The thumb linkage of a hand exoskeleton swings flat, close to the wearer's lap or a table. This part guards it from below.

Datum: the front of three M2.5 screws; x along the servo, y across it.

- The screws are at (0, 0), (20, 0) and (70, −6.5). They enter from below and also clamp a spacer that follows the line between them.
- An arm 35 mm long turns about (22, −12.5). It sweeps from 12° to 52° below the x direction, toward −y. A second arm, 60 mm long, turns parallel to it about (−2.6, −16.8). Both tips are rounded to 3.5 mm.
- The moving parts pass 6 mm above the guard.
- When the device is put down, its 6 N may rest on the guard's free corner.
- The guard is worn on the hand, so every gram counts.
- Damp indoor air; 10 a year.

Only one edge can be fastened, so the guard is a cantilever that must stay thin and light. It is 1.2 mm 6061-T6, laser-cut, drilled and anodised.

The outline runs from the screws round the 60 mm arm's pivot, with a radius of 5 mm, and out to a corner at (36.5, −66.5), with a radius of 6 mm. Both arms stay inside it through their whole sweep. An outline that passed only the 35 mm arm's tip would leave the 60 mm arm's tip up to 16 mm outside and its pivot end 10 mm outside, where a lap could touch them. It would save only about 1 g of the plate's 5.4 g. A large window takes out the middle and leaves a frame, because the frame is what meets the table.

About 12 mm in front of the screw line, the frame's two sides together are some 17 mm wide. There, 6 N at the corner gives 6 × 54 / 4.0 = 81 MPa. The corner bends by about 3 mm, half of the 6 mm to the linkage. The screw holes are 2.9 mm and plain, since the button heads may stand out below.

The model, in CadQuery:

```python
"""Lower plate. Guards the thumb linkage from below.

Drawn underside up, so the solid's y runs opposite to the brief's.
The origin is the 35 mm arm's pivot, which the brief puts at (22, -12.5) from the front screw.
"""

from math import acos, atan2, cos, hypot, sin
import cadquery as cq

M25_CLEAR = 2.9
LEG_SCREWS = [(-22, 12.5), (-2, 12.5)]
BRACKET_SCREW = (48, 6)
LOWER_T = 1.2


def tangents(discs):
    """The straight runs of a line that passes anticlockwise round discs (x, y, r) in turn."""
    runs = []
    for (x0, y0, r0), (x1, y1, r1) in zip(discs, discs[1:]):
        angle = atan2(y1 - y0, x1 - x0) - acos((r0 - r1) / hypot(x1 - x0, y1 - y0))
        dx, dy = cos(angle), sin(angle)
        runs.append(((x0 + dx * r0, y0 + dy * r0), (x1 + dx * r1, y1 + dy * r1)))
    return runs


def around(*discs):
    """The outline that runs anticlockwise round discs (x, y, r)."""
    runs = tangents([*discs, discs[0]])
    outline = cq.Workplane("XY").moveTo(*runs[0][0])
    for (_, end), (start, _) in zip(runs, runs[1:] + runs[:1]):
        outline = outline.lineTo(*end).tangentArcPoint(start, relative=False)
    return outline.close()


LOWER_PLATE = [(-22, 12.5, 4.5), (-24.6, -4.3, 5), (14.5, -54, 6), (48, 6, 5), (-2, 12.5, 4.6)]  # round the 60 mm arm's pivot, and out past its tip
LOWER_WINDOW = [(-17, 7, 2), (-19, -3, 3), (14, -47, 3), (41, 3.5, 2), (-2, 7, 2)]

plate, window = (
    around(*[(x, -y, r) for x, y, r in outline[::-1]]).extrude(LOWER_T)
    for outline in (LOWER_PLATE, LOWER_WINDOW)
)

result = (
    plate.cut(window)
    .faces(">Z")
    .workplane(origin=(0, 0, LOWER_T))
    .pushPoints([(x, -y) for x, y in (*LEG_SCREWS, BRACKET_SCREW)])
    .hole(M25_CLEAR)
)
```
